This is the upper housing of a butterfly valve under a powder mixer. The datum is where the stem crosses the vertical bore. Above, it clamps to an ISO 2852 ferrule for 101.6 mm tube (119 mm flange, 97.4 mm bore); the clamp reaches about 8 mm below the joint, and its wing screw needs room to turn. The screw's axis passes 77.5 mm from the bore's, 0.8 mm above the housing's clamp face; its wings are 38 mm across, with ends rounded to 8 mm radius, and lie 24 to 40 mm along it from the point nearest the bore. It houses a silicone seat, 110 mm in diameter and 34 mm high when free, to be squeezed to 30 mm by a lower housing that has a 109.8 mm spigot, 8 mm long, and four M5 screws on a 124 mm circle. The 21.85 mm stem runs in two bushes, 24 mm outside and 8 mm long. Its head and the lever's hub, both 44 mm across, bear on opposite sides, 130 mm apart. The hub carries a 6 mm pin, 18.5 mm from the stem's axis, that must limit travel to 90° and lock at both ends. Seen from the lever, the pin lies right of the stem, 45° below level with the valve shut and 45° above with it open. Locked, it reaches 8 mm in; released, 3.6 mm. A hand applies up to 20 Nm. Sixty a year.

The bore, seat pocket and clamp face must share one axis, so the body is turned from stainless 304 hollow bar and polished. The rest is milled in and drilled.

At 138 mm outside, the screw circle runs midway through the wall, with 4.5 mm left on each side of the M5 threads. The pocket is 110 mm wide and ends 15 mm above the stem, half the squeezed seat. The clamp face is 35 mm up and the thick part stops at 19, which leaves 16 mm for the clamp. The wings of its screw dip 18 mm below the face, but they turn beside the thick part and clear its edge by over 3 mm.

Two flats, 130 mm apart, give the hub and stem head a square seat. In one I mill a 90° slot, 6.4 mm wide and 4.5 mm deep, with a hole 8.5 mm deep at each end. Released, the pin runs in the slot; locked, it drops into a hole. At 20 Nm it pushes with 1.1 kN, about 50 MPa on the slot's end.

The part in FreeCAD (millimetres):

```python
"""Valve body."""

import math
import FreeCAD as App
import Part
from FreeCAD import Vector

OUTLET_R = 48.7
TUBE_D = 101.6
FERRULE_D = 119
FERRULE_RIM = 2.85
BEAD_D = 110
BEAD_R = 1.587
FERRULE_BACK = FERRULE_RIM + (FERRULE_D - TUBE_D) / 2 * math.tan(math.radians(20))
VALVE_TOP = 35
BODY_D = 138
BODY_OVER = 19
BODY_UNDER = 23
BODY_FLAT = 65
SEAT_D = 110
SEAT_HALF = 15
BODY_SCREWS = 124
BODY_SCREW_DEPTH = 14
STEM_BUSH = (24, 22, 8)
STOP_PIN_R = 18.5
STOP_SLOT = 6.4
STOP_SLOT_DEPTH = 4.5
INDEX_DEPTH = 8.5
INDEX_HOLES = [(STOP_PIN_R * math.cos(turn), STOP_PIN_R * math.sin(turn)) for turn in (-math.pi / 4, math.pi / 4)]


def turned(*outline):
    """A round body about z, from its (radius, z) outline."""
    points = [Vector(radius, 0, z) for radius, z in outline]
    face = Part.Face(Part.makePolygon(points + points[:1]))
    return face.revolve(Vector(0, 0, 0), Vector(0, 0, 1), 360)


def stop_slot():
    # inner and outer arc ends, at 45 degrees either side of the y axis
    i, o = STOP_PIN_R - STOP_SLOT / 2, STOP_PIN_R + STOP_SLOT / 2
    a, b = i * math.sqrt(0.5), o * math.sqrt(0.5)
    arcs = [
        ((a, -a), (i, 0), (a, a)),
        ((a, a), (a, b), (b, b)),
        ((b, b), (o, 0), (b, -b)),
        ((b, -b), (a, -b), (a, -a)),
    ]
    edges = [Part.Arc(*[Vector(BODY_FLAT, y, z) for y, z in arc]).toShape() for arc in arcs]
    return Part.Face(Part.Wire(edges)).extrude(Vector(-STOP_SLOT_DEPTH, 0, 0))


r, tube, ferrule = BODY_D / 2, TUBE_D / 2, FERRULE_D / 2
body = turned((SEAT_D / 2, -BODY_UNDER), (r, -BODY_UNDER), (r, BODY_OVER), (tube, BODY_OVER), (tube, VALVE_TOP - FERRULE_BACK), (ferrule, VALVE_TOP - FERRULE_RIM),
              (ferrule, VALVE_TOP), (OUTLET_R, VALVE_TOP), (OUTLET_R, SEAT_HALF), (SEAT_D / 2, SEAT_HALF))
body = body.cut(Part.makeTorus(BEAD_D / 2, BEAD_R, Vector(0, 0, VALVE_TOP)))
body = body.common(Part.makeBox(2 * BODY_FLAT, 2 * BODY_D, 4 * VALVE_TOP, Vector(-BODY_FLAT, -BODY_D, -2 * VALVE_TOP)))
body = body.cut(Part.makeCylinder(STEM_BUSH[0] / 2, BODY_D, Vector(-BODY_D / 2, 0, 0), Vector(1, 0, 0)))
body = body.cut(stop_slot())
for y, z in INDEX_HOLES:
    body = body.cut(Part.makeCylinder(STOP_SLOT / 2, INDEX_DEPTH, Vector(BODY_FLAT, y, z), Vector(-1, 0, 0)))
for angle in (45, 135, 225, 315):
    turn = math.radians(angle)
    place = Vector(BODY_SCREWS / 2 * math.cos(turn), BODY_SCREWS / 2 * math.sin(turn), -BODY_UNDER)
    body = body.cut(Part.makeCylinder(2.5, BODY_SCREW_DEPTH, place))  # M5

result = body.removeSplitter()
Part.show(result)
```
